Piston rod of a motorcycle damper, working in oil on one side and road grit on the other. Positions run from its lower end.

- Lower end: screws M14 x 1 into a mount, down to a flat floor. Mount thread from 1.5 to 19 mm, then a 7 mm lock nut.
- Guide bush and seals for 14 mm, f7; they run on the rod between 41 and 111 mm.
- Piston stack: 10.1 mm holes, 22.3 mm long, seated at 123 mm and clamped with 12 kN by an M10 x 1.25 nut 8.4 mm high.
- Pull up to 9.4 kN.
- Oil must pass from the upper end, through the rod, to a point within 10 mm below the piston stack.
- A needle controls this flow: 4 mm head with an O-ring 5 mm from the lower end, 3.5 mm shank. It closes in a jet 26 mm long and 4.25 mm across at its press-fit end, flush with the rod's upper end.
- 10,000 a year.

Seals and grit call for a hard, smooth surface: 42CrMo4, induction hardened, ground to 13.94 mm, then given 0.02 mm of hard chrome and polished to 13.98 mm. The ground length starts at 30 mm and ends just under the shoulder, so the seals never reach the foot thread.

The shoulder at 123 mm bears on 63 mm², 190 MPa under the nut's clamp. The M10 post above it is 33 mm long. Bored 4.2 mm for the jet it keeps 47 mm², which 12 kN loads to about 255 MPa.

Turning starts from hollow bar. The 3.8 mm bore clears the needle's shank and leaves 0.3 mm to ream the lower 15 mm to 4.1 mm for the O-ring. Both ends have a tapered lead-in. A 3 mm cross hole, 4 mm below the shoulder, lets the oil out. The foot thread runs out without a neck, so no groove weakens it beside the lock nut.

CAD program (FreeCAD, mm):

```python
"""Rod."""

from math import radians, tan

import FreeCAD as App
import Part
from FreeCAD import Vector

ROD_D = 14
LEAD = 0.5 / tan(radians(30))  # length of an O-ring's lead-in per mm of diameter
ROD_Z = 37
ROD_BORE = 3.8
NEEDLE_D = 4
TUBE_Z = 120
SEAL_HEAD_Z = TUBE_Z
RECESS_D = 30
RECESS_Z = 28
SEAL_WASHER = (RECESS_D - 0.3, ROD_D + 1, 1.5)  # outside, hole, thickness
TOP_OUT_H = 10.5
SHOULDER_Z = SEAL_HEAD_Z + RECESS_Z + SEAL_WASHER[2] + TOP_OUT_H
POST_D = 10
ROD_GROUND = ROD_D - 0.06
POST_Z, POST_L, ROD_FOOT_L, PILOT_D, PILOT_L, BYPASS_D, GLAND_D, GLAND_L = SHOULDER_Z - ROD_Z, 33, 30, 12.5, 3.5, 3, NEEDLE_D + 0.1, 15
ROD_L, BYPASS_Z = POST_Z + POST_L, POST_Z - 4
ROD_FOOT = [(PILOT_D - 1, 0), (PILOT_D, 0.5), (PILOT_D, PILOT_L), (ROD_D, PILOT_L + 0.8), (ROD_D, ROD_FOOT_L)]
ROD_POST = [(ROD_GROUND, POST_Z - 1), (ROD_D - 0.5, POST_Z), (POST_D, POST_Z), (POST_D, ROD_L - 1), (POST_D - 2, ROD_L)]
GLAND = [(GLAND_D + 0.8, 0), (GLAND_D, 0.8 * LEAD), (GLAND_D, GLAND_L)]
JET_D = 4.2
JET_L = 26
JET_SEAT = [(JET_D + 0.6, ROD_L), (JET_D, ROD_L - 0.6 * LEAD), (JET_D, ROD_L - JET_L - 1)]


def half(profile):
    """The section between a profile and the Z axis."""
    corners = [(0, profile[0][1]), *profile, (0, profile[-1][1])]
    points = [Vector(d / 2, 0, z) for d, z in corners]
    return Part.Face(Part.makePolygon(points + points[:1]))


def turned(profile):
    return half(profile).revolve(Vector(0, 0, 0), Vector(0, 0, 1), 360)


bypass = Part.makeCylinder(
    BYPASS_D / 2, ROD_D + 1, Vector(-(ROD_D + 1) / 2, 0, BYPASS_Z), Vector(1, 0, 0)
)

rod = (
    turned([*ROD_FOOT, (ROD_GROUND, ROD_FOOT_L), *ROD_POST])
    .cut(Part.makeCylinder(ROD_BORE / 2, ROD_L))
    .cut(turned(GLAND))
    .cut(turned(JET_SEAT))
    .cut(bypass)
)

result = rod
Part.show(result)
```
